The cover of a cube-shaped classroom robot takes building bricks and holds its face. Datum: floor under the middle; x left, y rearward, z up, mm.

Outline 85 square, R12, z 27.8 (front dips 2.8) to 94. Base: tongue 82.7 square, 2 high; hook barbs at y 0, underside z 43.6, reaching x ±41.2; posts for ST2.2 countersunk screws x ±21, z 33.5, face y 40.4.

Bricks: 8 mm grid, studs 4.8 × 1.8, pins 4.8.

Face: Ø16 cans x ±13, z 64.3; microphone z 79; lamp matrix 20 square, z 42, front y −40, to shine through. Face board front y −34; its carrier's ST2.9 screws (±32, −26.9), seat z 65.8.

Top board z 87, ST2.2 screws (±17, −14); light sensor Ø2.9 at (0, −4), tip z 94.8. Ears: Ø27 on Ø4 pegs, y −3.2, z 54.9.

Loads: 60 N down, 15 N up, 21 N rearward at a carrier screw. Yearly 20,000.

Bricks need accurate studs and the hooks need tough edges, so this is moulded ABS.

All four walls have holes, which take slides. The slides form the outside too, so the walls stay upright and only the inside drafts, by half a degree from 2 mm at the rim. The roof is 2.2 mm.

It carries 8 × 8 studs, cored 2.8 mm so that they don't sink. Each side has twelve 4.85 mm pin holes in two rows and a column, clear of the ear, plus a slot that gives the hook 0.2 mm of play.

The front wall is thinned to 1.1 mm at the rim, and is a little thicker at the matrix, so that its light comes through.

The carrier's screws enter two 6 mm posts hanging from the roof. A post that long would bend under 21 N, so a web ties each to the front wall and takes the push in its own plane. Two ribs steady the face board's top, and two short bosses hold the top board.

The part in build123d (millimetres):

```python
"""Shell."""

import functools
import math
from build123d import *

UP = (Align.CENTER, Align.CENTER, Align.MIN)
DOWN = (Align.CENTER, Align.CENTER, Align.MAX)
SIDES = (1, -1)
DRAFT = 0.6
SLOPE = math.tan(math.radians(DRAFT))
CUBE = 85
HALF = CUBE / 2
CORNER_R = 12
TOP_R = 11
BOTTOM_Z = 9
TOP_Z = BOTTOM_Z + CUBE
SEAM_Z = 27.8
WAVE_END = 24  # across the front the seam waves in tangent arcs, alike on both sides of the middle
WAVE_DIP = (15.6, 2.8)  # x, depth
WAVE_DIP_R = 7
WAVE_MIDDLE = 1.5  # depth
SHELL_WALL = 2  # at the rim; the core's draft thickens it toward the roof
ROOF = 2.2
SKIRT = 1  # the shell's rim outside the tray's tongue
TONGUE_H = 2
TONGUE_PLAY = 0.15
DISPLAY_WALL = 1.1  # at the rim
LATCH_PLAY = 0.2  # by which a square barb passes its edge
SLIDE_LINE = (30, 0.3, 0.12)  # the hairline that the side slides leave: y, width, depth
HOOK_W = 3.6
HOOK_Z = 43.6
HOOK_HEAD = 3.2
CASE_SCREW_X = 21
CASE_SCREW_Z = 33.5
CASE_SCREW = (2.2, 9.5, 3.8, 1.1)  # ISO 7050: thread, length, head's diameter and height
PITCH = 8
STUDS = 8
STUD_D = 4.8
STUD_H = 1.8
STUD_HOLLOW = 2.8
STUD_EDGE_R = 0.25
PIN_HOLE_D = 4.85
PIN_HOLES_Z = 57.3
PIN_ROWS_APART = 5 * PITCH
PIN_COLUMN_Y = 3 * PITCH
EYES_APART = 26
EYE_Z = TOP_Z - 29.7
EYE_HOLE_D = 16.3
MIC_Z = TOP_Z - 15
MIC_HOLE_D = 3
LIGHT_Y = -PITCH / 2
LIGHT_HOLE_D = 3
EAR_Y = -3.2
EAR_Z = 54.9
PEG_D = 4  # the disc's peg passes through cap and shell
PEG_PLAY = 0.2
PILOT_D = 1.7
BOSS_D = 4.6
BOSS_FLOOR = 1.3
BOARD_T = 1.6
FACE_Y = -34  # front side
FACE_BACK = FACE_Y + BOARD_T
FACE_RIB_X = 20
FACE_RIB_Z = 80
RIB_T = 1.5
MATRIX = (20, 6)  # 8 x 8 LED block: side, depth
MIC = (9.7, 4.5)  # electret capsule: diameter, height
TOP_BOARD_Z = 87  # upper side
TOP_SCREWS = [(s * 17, -14) for s in SIDES]
BRACE_EAR_T = 3
POSTS = [(s * 32, FACE_BACK + 5.5) for s in SIDES]
POST_Z = EYE_Z + BRACE_EAR_T / 2
POST_D = 6
POST_PILOT_D = 2.25


@functools.cache
def rounded_cup(inset, rim_z, end_z, radius, draft):
    """The cube, less inset at the seam, from rim_z to an end at end_z whose edge had that radius."""
    way = math.copysign(1, end_z - rim_z)
    at_rim = inset - abs(rim_z - SEAM_Z) * math.tan(math.radians(draft))
    with BuildPart() as cup:
        with BuildSketch(Plane((0, 0, rim_z), x_dir=(1, 0, 0), z_dir=(0, 0, way))):
            RectangleRounded(CUBE - 2 * at_rim, CUBE - 2 * at_rim, CORNER_R - at_rim)
        extrude(amount=abs(end_z - rim_z), taper=draft)
        fillet(cup.faces().sort_by(Axis.Z)[-1 if way > 0 else 0].edges(), radius - inset)
    return cup.part


@functools.cache
def under_seam(lift=0, reach=70):
    """All that lies under the seam, which waves across the front."""
    z = SEAM_Z + lift
    dip, crests = Vector(WAVE_DIP[0], z - WAVE_DIP[1]), (Vector(0, z - WAVE_MIDDLE), Vector(WAVE_END, z))
    with BuildPart() as under:
        with Locations((0, 0, z)):
            Box(2 * reach, 2 * reach, reach, align=DOWN)
        with BuildSketch(Plane.XZ.offset(HALF - 6)):
            with BuildLine():
                for crest in crests:
                    rise = crest - dip
                    turn = dip + rise * (2 * WAVE_DIP_R * rise.Y / rise.length**2)  # where the dip's arc runs into the crest's
                    TangentArc(dip, turn, tangent=(rise.X, 0))
                    TangentArc(crest, turn, tangent=(-rise.X, 0))
                Polyline(crests[1], (WAVE_END, z + 1), (0, z + 1), crests[0])
            make_face()
            mirror(about=Plane.YZ)
        extrude(amount=reach, mode=Mode.SUBTRACT)
    return under.part


@functools.cache
def rim_step(inset, height):
    """What lies inside the rim by inset, up to height over the seam."""
    with BuildPart() as step:
        with BuildSketch(Plane.XY.offset(SEAM_Z - 5)):
            RectangleRounded(CUBE - 2 * inset, CUBE - 2 * inset, CORNER_R - inset)
        extrude(amount=10)
        add(under_seam(height), mode=Mode.INTERSECT)
    return step.part


@functools.cache
def slab(width, length, z0, z1, draft=DRAFT):
    """A drafted block, width by length at z0, that narrows toward z1."""
    with BuildPart() as block:
        with BuildSketch(Plane((0, 0, z0), x_dir=(1, 0, 0), z_dir=(0, 0, z1 - z0))):
            Rectangle(width, length)
        extrude(amount=abs(z1 - z0), taper=draft)
    return block.part


@functools.cache
def pilot_hole(depth, d=PILOT_D):
    """A cored hole for a tapping screw, with its lead-in, from z = 0 down."""
    lean = depth * SLOPE / 2
    with BuildPart() as hole:
        Cone(d / 2 - lean, d / 2 + lean, depth, align=DOWN)
        Cone(d / 2, d / 2 + 0.3 + lean, 0.3 + lean, align=DOWN)
    return hole.part


@functools.cache
def countersunk(d, head, length, rim):
    """A shank under a 90 degree head whose top is at z = 0."""
    with BuildPart() as shape:
        with BuildSketch(Plane.XZ):
            Polygon((0, 0), (0, -length), (d / 2, -length), (d / 2, -rim - (head - d) / 2), (head / 2, -rim), (head / 2, 0), align=None)
        revolve(axis=Axis.Z)
    return shape.part


def shell_room():
    return rounded_cup(SHELL_WALL, SEAM_Z - 6, TOP_Z - ROOF, TOP_R - 0.3, 0.5)


def shell_rebate():
    return rim_step(SKIRT, TONGUE_H + TONGUE_PLAY)


CASE_SCREWS_AT = [Location((s * CASE_SCREW_X, HALF, CASE_SCREW_Z), (-90, 0, 0)) for s in SIDES]


@functools.cache
def display_channel():
    """The front wall is thinner in the middle, for the matrix's light and the microphone."""
    with BuildPart() as channel:
        with BuildSketch(Plane.XY.offset(SEAM_Z - 4)):
            with Locations((0, DISPLAY_WALL - HALF)):
                Trapezoid(MATRIX[0] + 12, 3, 30, rotation=180, align=(Align.CENTER, Align.MAX))
        extrude(amount=MIC_Z + MIC[0] / 2 + 0.4 - SEAM_Z + 4, taper=0.5)
    return channel.part


@functools.cache
def hairline():
    _, width, depth = SLIDE_LINE
    with BuildPart() as line:
        with BuildSketch(Plane.XZ):
            for inset, mode in ((-1, Mode.ADD), (depth, Mode.SUBTRACT)):
                with Locations((0, TOP_Z / 2)):
                    RectangleRounded(CUBE - 2 * inset, TOP_Z - 2 * inset, TOP_R - inset, mode=mode)
            with Locations((HALF - TOP_R - 0.5, SEAM_Z - 1)):
                Rectangle(CUBE, CUBE, align=Align.MIN, mode=Mode.INTERSECT)
        extrude(amount=width / 2, both=True)
    return line.part


thread, _, head, _ = CASE_SCREW
with BuildPart() as shell:
    add(rounded_cup(0, SEAM_Z - 4, TOP_Z, TOP_R, 0))
    add(shell_room(), mode=Mode.SUBTRACT)
    add(under_seam(), mode=Mode.SUBTRACT)
    add(shell_rebate(), mode=Mode.SUBTRACT)
    add(display_channel(), mode=Mode.SUBTRACT)
    # hollow studs, and the light sensor's hole between two of them
    with BuildSketch(Plane.XY.offset(TOP_Z)):
        with GridLocations(PITCH, PITCH, STUDS, STUDS):
            Circle(STUD_D / 2)
            Circle(STUD_HOLLOW / 2, mode=Mode.SUBTRACT)
    extrude(amount=STUD_H)
    fillet([e for e in shell.edges().group_by(Axis.Z)[-1] if e.radius > STUD_HOLLOW / 2 + 0.1], STUD_EDGE_R)
    with Locations((0, LIGHT_Y, TOP_Z)):
        Cylinder(LIGHT_HOLE_D / 2, 2 * ROOF, align=DOWN, mode=Mode.SUBTRACT)
    # through both sides: pin holes, the hole of the ear's peg and the hook's slot
    with BuildSketch(Plane.YZ):
        with Locations((0, PIN_HOLES_Z)):
            with GridLocations(PITCH, PIN_ROWS_APART, 4, 2):
                Circle(PIN_HOLE_D / 2)
        with Locations((PIN_COLUMN_Y, PIN_HOLES_Z)):
            with GridLocations(0, PITCH, 1, 4):
                Circle(PIN_HOLE_D / 2)
        with Locations((EAR_Y, EAR_Z)):
            Circle((PEG_D + PEG_PLAY) / 2)
        with Locations((0, HOOK_Z - LATCH_PLAY)):
            Rectangle(HOOK_W, HOOK_HEAD + 2 * LATCH_PLAY, align=(Align.CENTER, Align.MIN))
    extrude(amount=CUBE, both=True, mode=Mode.SUBTRACT)
    # the slides' hairlines, from the seam up over the top edge
    with Locations(*[Location((0, sy * SLIDE_LINE[0], 0), (0, 0, turn)) for sy in SIDES for turn in (0, 180)]):
        add(hairline(), mode=Mode.SUBTRACT)
    # eyes and microphone
    with BuildSketch(Plane.XZ):
        with Locations(*[(s * EYES_APART / 2, EYE_Z) for s in SIDES]):
            Circle(EYE_HOLE_D / 2)
        with Locations((0, MIC_Z)):
            Circle(MIC_HOLE_D / 2)
    extrude(amount=CUBE, mode=Mode.SUBTRACT)
    # countersunk holes in the rear wall
    with Locations(*CASE_SCREWS_AT):
        add(countersunk(thread + 0.2, head + 0.2, SHELL_WALL + 1, 0.2), mode=Mode.SUBTRACT)
    # ribs that the face board's top bears on, and the brace's posts, webbed to the front wall
    with BuildPart():
        with Locations(*[(s * FACE_RIB_X, FACE_Y - 5, 0) for s in SIDES]):
            add(slab(RIB_T, 10, TOP_Z - ROOF + 0.5, FACE_RIB_Z))
        with Locations(*[(x, y - 8, 0) for x, y in POSTS]):
            add(slab(RIB_T + 0.1, 16, TOP_Z - ROOF + 0.5, POST_Z + 0.5))
        with Locations(*[(x, y, POST_Z) for x, y in POSTS]):
            Cone(POST_D / 2, POST_D / 2 + (TOP_Z - POST_Z) * SLOPE, TOP_Z - POST_Z, align=UP)
        add(rounded_cup(1.5, SEAM_Z, TOP_Z - 1.5, TOP_R, 0), mode=Mode.INTERSECT)
    with Locations(*[Location((x, y, POST_Z), (180, 0, 0)) for x, y in POSTS]):
        add(pilot_hole(TOP_Z - ROOF - POST_Z - 1, POST_PILOT_D), mode=Mode.SUBTRACT)
    # bosses for the top board
    with BuildSketch(Plane.XY.offset(TOP_BOARD_Z)):
        with Locations(*TOP_SCREWS):
            Circle(BOSS_D / 2)
    extrude(amount=TOP_Z - ROOF - TOP_BOARD_Z, taper=-DRAFT)
    with Locations(*[Location((x, y, TOP_BOARD_Z), (180, 0, 0)) for x, y in TOP_SCREWS]):
        add(pilot_hole(TOP_Z - BOSS_FLOOR - TOP_BOARD_Z), mode=Mode.SUBTRACT)

result = shell.part
```
